Job: hold a swivel castor 135 mm below the floor of a welded steel tub. The machine weighs 350 kg full, and this castor takes up to 2,100 N in hard braking, with its wheel touching down 36 mm off the swivel axis.

Datum is the swivel axis. The castor's top plate is 136 mm wide and 66 mm long, with four M8 holes at 54 mm either side and 22 mm ahead and behind. Lock nuts go on top and need a spanner. A nose plate closes the front 60 mm ahead; its lip runs back to 36 mm ahead, from 132 to 135 mm below the floor. A cross web, 70 mm deep, hangs from the floor 35 mm behind. Both may be welded to. The space to the sides is free to 89 mm from the axis; beyond that, cable grommets sit in the floor.

It gets wet from below. Quantity is 1,000 a year.

I bend a U from 4 mm S235 and weld its legs to the tub's floor, the nose plate and the cross web. These two tie the legs together, so the U can't fold sideways. Laser cutting and two bends suit the quantity, and the coat goes on with the whole frame.

The legs' inner faces stand 72 mm from centre, close beside the castor's plate and with room for nuts and spanner. The load pushes upward, so that plate bears 6 mm from each leg's middle. The wheel stands 36 mm off the axis, beyond that plate's edge, so the two far screws pull as well. If the half toward the wheel bears evenly, it takes 2,100 × (36 + 22)/(16.5 + 22) = 3,164 N, and the stress is 1,582 × 6/93 = 102 MPa. The far screws pull with 1,064 N, 20 mm from the legs' middles: 532 × 20/93 = 114 MPa. S235 yields at 235 MPa. If the castor's plate bends, it presses further in, and each millimetre adds 17 MPa; a load test must confirm this.

The legs run the full 95 mm to the nose plate. The bottom is only 70 mm long, since it must stop 1 mm short of the nose plate's lip. Two tabs on each leg locate it in the floor.

The part in build123d (millimetres):

```python
"""Castor bridge. -y is ahead and z = 0 is the ground: the swivel axis stands at x = 0, y = -512, and the underside of the tub's floor at z = 270."""

import math
from build123d import *

SIDES = (1, -1)  # left, right
Y = Vector(0, 1, 0)
Z = Vector(0, 0, 1)
CUT = Mode.SUBTRACT


def block(x0, x1, y0, y1, z0, z1):
    x0, x1 = sorted((x0, x1))
    return Solid.make_box(x1 - x0, y1 - y0, z1 - z0, Plane((x0, y0, z0)))


def rod(d, start, way, length):
    return Solid.make_cylinder(d / 2, length, Plane(start, z_dir=way))


def at(point, way=Z, across=None):
    """A place whose z axis points that way."""
    return Location(Plane(point, x_dir=across, z_dir=way))


def path(points, closed=True, radius=0):
    """Lines through (u, v) or (u, v, corner radius)."""
    spots, edges, corners = [Vector(p[0], p[1]) for p in points], [], []
    for k, p in enumerate(spots):
        r = points[k][2] if len(points[k]) > 2 else radius
        if r <= 0 or not closed and k in (0, len(spots) - 1):
            corners.append((p, p))
            continue
        a, b = (spots[k - 1] - p).normalized(), (spots[(k + 1) % len(spots)] - p).normalized()
        half = math.radians(a.get_angle(b)) / 2
        corners.append((p + a * (r / math.tan(half)), p + (a + b).normalized() * (r / math.sin(half) - r), p + b * (r / math.tan(half))))
    for k, corner in enumerate(corners):
        if len(corner) == 3:
            edges.append(Edge.make_three_point_arc(*corner))
        ahead = corners[(k + 1) % len(corners)][0]
        if (closed or k < len(corners) - 1) and (ahead - corner[-1]).length > 1e-5:
            edges.append(Edge.make_line(corner[-1], ahead))
    return Wire(edges)


def outline(points, radius=0):
    turning = sum(a[0] * b[1] - a[1] * b[0] for a, b in zip(points, [*points[1:], points[0]]))
    return Face(path(points if turning > 0 else points[::-1], radius=radius))


def oblong(u0, u1, v0, v1, radius=0):
    return outline([(u0, v0), (u1, v0), (u1, v1), (u0, v1)], radius)


SIDE = Plane.YZ
FRONT = Plane.XZ


def prism(face, plane, start, end):
    """The face, drawn on the plane, from start to end along the third axis."""
    way = Y if plane is FRONT else plane.z_dir
    return Solid.extrude(face.moved(Pos(way * start) * Location(plane)), way * (end - start))


def way_of(place):
    return Plane(place).z_dir


def flipped(place, side):
    """The same place on that side of the machine."""
    p = Plane(place)
    return at(*(Vector(side * v.X, v.Y, v.Z) for v in (p.origin, p.z_dir)), Vector(p.x_dir.X, side * p.x_dir.Y, side * p.x_dir.Z))


def twins(*places):
    return [flipped(p, s) for s in SIDES for p in places]


def drilled(holes):
    """Cutters for rows of (places, diameter, depth)."""
    return [rod(d, p.position + way_of(p) * 2, -way_of(p), depth + 2) for places, d, depth in holes for p in places]


def beside(points, by):
    """The open line of (u, v[, radius]) moved that far to its left."""
    spots, out = [Vector(p[0], p[1]) for p in points], []
    lefts = [Z.cross(b - a).normalized() for a, b in zip(spots, spots[1:])]
    for p, m, n, given in zip(spots, [lefts[0], *lefts], [*lefts, lefts[-1]], points):
        q = p + (m + n) * (by / (1 + m.dot(n)))
        out.append((q.X, q.Y, *(r - by * math.copysign(1, m.cross(n).Z) for r in given[2:])))
    return out


def bent(points, t, plane, start, end, radius=None):
    """A bent sheet: one face runs through the points, the metal lies to their left; bends without a radius of their own get this one inside."""
    line = [points[0]]
    for a, p, b in zip(points, points[1:], points[2:]):
        to_left = (p[0] - a[0]) * (b[1] - p[1]) > (p[1] - a[1]) * (b[0] - p[0])
        line.append(p if len(p) > 2 else (*p, (radius or t) + t * to_left))
    line.append(points[-1])
    return prism(outline([*line, *beside(line, t)[::-1]]), plane, start, end)


FRAME_T, NOSE_PLATE_Y = 3, -575
FLOOR_Z = 270
TUB_Y = (NOSE_PLATE_Y + FRAME_T, 255)
PLATE_T = 4
CASTOR_Y = -512
WEB_Y = CASTOR_Y + 35
BRIDGE_X = 72
TENON = (20, 2.5)
TENONS = {"Axle plate": (-140, 40, 225), "Gusset": (-545, -320), "Hanger": (-116, -79), "Castor bridge": (-555, -497), "Cradle plate": (50, 82),
          "Castor web": (-110, 110), "Deck post": (-263,), "Yoke cheek": (157,)}
GUARD_Z = 135
CASTOR_SCREWS = twins(*(at((54, CASTOR_Y + dy, GUARD_Z - 5), -Z) for dy in (-22, 22)))


def tenons(name, z, way=1):
    """The tabs on a plate's edge at that height."""
    return [oblong(u - TENON[0] / 2, u + TENON[0] / 2, *sorted((z - way, z + way * TENON[1]))) for u in TENONS[name]]


x = BRIDGE_X + PLATE_T
with BuildPart() as bridge:
    add(bent([(-x, FLOOR_Z), (-x, GUARD_Z), (x, GUARD_Z), (x, FLOOR_Z)], PLATE_T, FRONT, TUB_Y[0], WEB_Y))
    add([prism(tab, SIDE, s * BRIDGE_X, s * x) for tab in tenons("Castor bridge", FLOOR_Z) for s in SIDES])
    add(block(-100, 100, -600, CASTOR_Y - 35, 0, GUARD_Z + 3 * PLATE_T), mode=CUT)  # its legs run on to the nose plate, which carries the load
    add(drilled([(CASTOR_SCREWS, 9, 12)]), mode=CUT)

result = bridge.part
```
